A felt pen in a children's kit needs a cap that keeps it wet for a year in a warehouse. Distances run back from the nib's tip.
- Nib: 2 mm across, bare for 3.5 mm.
- Last step of the barrel: 3.7 mm across at 3.5, 3.9 mm at 8.5, where a shoulder widens it to 4.6 mm.
- Snap ring: 7.75 mm across, from 17.5 to 18.7.
- Barrel: tapers up to 8 mm across at 32. A clamp may sit from 42 onward.
- The capped pen, whose barrel and nib are 120 mm long, must stay under 160 mm.
- On and off by a child's hand, at about 35 N.
- If swallowed, it must let air through (ISO 11540).
- 100,000 a year.

Sealing the nib and letting air through the cap pull against each other, so I separate them. A small cup inside the cap seals the nib, and air passes round the outside of the cup and out at the crown. The cup hangs from a 0.8 mm web across the hollow crown.

The cup stops on the last shoulder, and one narrow bead seals on the step, 0.12 mm tight. A long tight bore would seal no better and would be hard to pull off. The rest of the bore is clear of the barrel. Three pips, which close 0.1 mm under the snap ring, hold the cap.

Polypropylene keeps moisture in and lets bead and pips spring. The cap is 58.5 mm long, so the capped pen measures 142.5 mm. Twelve flutes run up to the crown for grip; they lie along the mould's opening, so they need no slides. Above a plain lip, the mouth has an eight-sided band.

The part in CadQuery (millimetres):

```python
"""Blue cap. z runs from its mouth to the crown, and the capped nib's tip lies at z = 36.

NOSE is measured from the pen's tail instead, where the nib's tip lies at 120.
"""

import math
import cadquery as cq

DRAFT = 1  # degrees, on moulded walls
FINE_DRAFT = 0.55  # on ribs, bores and pen parts
EDGE = 0.4  # rounded edges and lead-ins
RING_W = 1.2  # snap rings, beads and their grooves
CAPPED_L = 142.5
NOSE = ((102.5, 7.5), (107, 6.4), (107, 4.8), (111.5, 4.6), (111.5, 3.9), (116.5, 3.7))  # z, diameter
CAP_RING_D = 7.75  # the ring on the barrel that the cap clicks over
CAP_L = 58.5
CAP_BORE = 8.15  # at the mouth; clear of the barrel and its ring all along
CAP_PIPS, CAP_PIP_W, CAP_PIP_GRIP = 3, 1, 0.1  # they close that much under the ring: with the bead, about 35 N on and off
CUP_D, CUP_BORE, CUP_TOP, CUP_ROOF = 5.2, 3.9, 38.2, 0.8  # round the nib
CUP_BEAD_AT, CUP_BEAD_GRIP = 0.7, 0.12  # one narrow bead seals on the barrel's last step
CAP_VENT_D, CAP_WEB = 6.7, 0.8  # air passes round the cup and out at the crown (ISO 11540)
CAP_LIP_D, CAP_LIP_L = 9.8, 1.5
CAP_BAND_AF, CAP_BAND_D, CAP_BAND_TO = 10.4, 10.8, 10
CAP_CORE_D, CAP_RIB_D, CAP_RIB_W = 9.5, 10.2, 1.5
BLUE_RIBS = range(0, 360, 30)
CAP_CROWN_D = 8.3
BLUE_CROWN_L = 1
CUP_MOUTH = NOSE[-2][0] + CAP_L - CAPPED_L  # the cup stops on the barrel's last shoulder


def polar(radius, angle):
    return radius * math.cos(math.radians(angle)), radius * math.sin(math.radians(angle))


def lean(length, angle=DRAFT):
    """How far a drafted wall leans over that length."""
    return abs(length) * math.tan(math.radians(angle))


def ring(radius, z, height):
    """The section of a snap ring, or of its groove, on a wall of that radius."""
    return [(radius, z - RING_W / 2), (radius + height, z - RING_W / 8), (radius + height, z + RING_W / 8), (radius, z + RING_W / 2)]


crown = BLUE_CROWN_L
ribs = BLUE_RIBS

fluted, mouth = CAP_L - crown - CAP_BAND_TO, CAPPED_L - CAP_L
(start, wide), (end, narrow) = NOSE[-2:]
seal = (wide + (narrow - wide) * CUP_BEAD_AT / (end - start) - CUP_BEAD_GRIP) / 2
pips = NOSE[0][0] - mouth - RING_W + EDGE / 2  # against the back of the barrel's ring

lip = cq.Workplane(obj=cq.Solid.makeCone(CAP_LIP_D / 2 - 0.05, CAP_LIP_D / 2, CAP_LIP_L))
band_plane = cq.Workplane("XY", origin=(0, 0, CAP_LIP_L))
band = (
    band_plane.polygon(8, CAP_BAND_AF / math.cos(math.pi / 8))
    .extrude(CAP_BAND_TO - CAP_LIP_L, taper=FINE_DRAFT)
    .intersect(band_plane.circle(CAP_BAND_D / 2).extrude(CAP_BAND_TO - CAP_LIP_L, taper=FINE_DRAFT))
)
flutes = (
    cq.Sketch()
    .circle(CAP_CORE_D / 2)
    .push([polar((CAP_RIB_D - CAP_RIB_W) / 2, angle) for angle in ribs])
    .circle(CAP_RIB_W / 2)
    .reset()
    .clean()
)
grip = cq.Workplane("XY", origin=(0, 0, CAP_BAND_TO)).placeSketch(flutes).extrude(fluted, taper=FINE_DRAFT)
top = cq.Workplane("XY", origin=(0, 0, CAP_L - crown)).circle(CAP_CROWN_D / 2).extrude(crown, taper=FINE_DRAFT)

# bore, and the cup with its bead
bore = (
    cq.Workplane("XZ")
    .polyline([
        (0, 0), (CAP_BORE / 2 + 0.3, 0), (CAP_BORE / 2, EDGE), (CAP_BORE / 2 - lean(CUP_TOP - EDGE, FINE_DRAFT), CUP_TOP),
        (CUP_D / 2 + lean(CUP_TOP - CUP_MOUTH, FINE_DRAFT), CUP_TOP), (CUP_D / 2, CUP_MOUTH), (CUP_BORE / 2 + 0.15, CUP_MOUTH),
        *ring(CUP_BORE / 2, CUP_MOUTH + CUP_BEAD_AT, seal - CUP_BORE / 2),
        (CUP_BORE / 2 - lean(CUP_TOP - CUP_MOUTH, FINE_DRAFT), CUP_TOP - CUP_ROOF), (0, CUP_TOP - CUP_ROOF),
    ])
    .close()
    .revolve(360, (0, 0, 0), (0, 1, 0))
)
cap = lip.union(band).union(grip).union(top).cut(bore)

crest, wall = (CAP_RING_D - CAP_PIP_GRIP) / 2, CAP_BORE / 2
pip = (
    cq.Workplane("XZ")
    .polyline([(crest, pips), (wall, pips - RING_W), (wall, pips + RING_W)])
    .close()
    .extrude(CAP_PIP_W / 2, both=True)
)
for k in range(CAP_PIPS):
    cap = cap.union(pip.rotate((0, 0, 0), (0, 0, 1), k * 360 / CAP_PIPS))

# hollow crown with the web that carries the cup
vents = cq.Sketch().circle(CAP_VENT_D / 2).rect(CAP_WEB, CAP_VENT_D, mode="s").clean()
hollow = cq.Workplane("XY", origin=(0, 0, CAP_L)).placeSketch(vents).extrude(CUP_TOP - CAP_L, taper=FINE_DRAFT)
cap = cap.cut(hollow)

result = cap
```
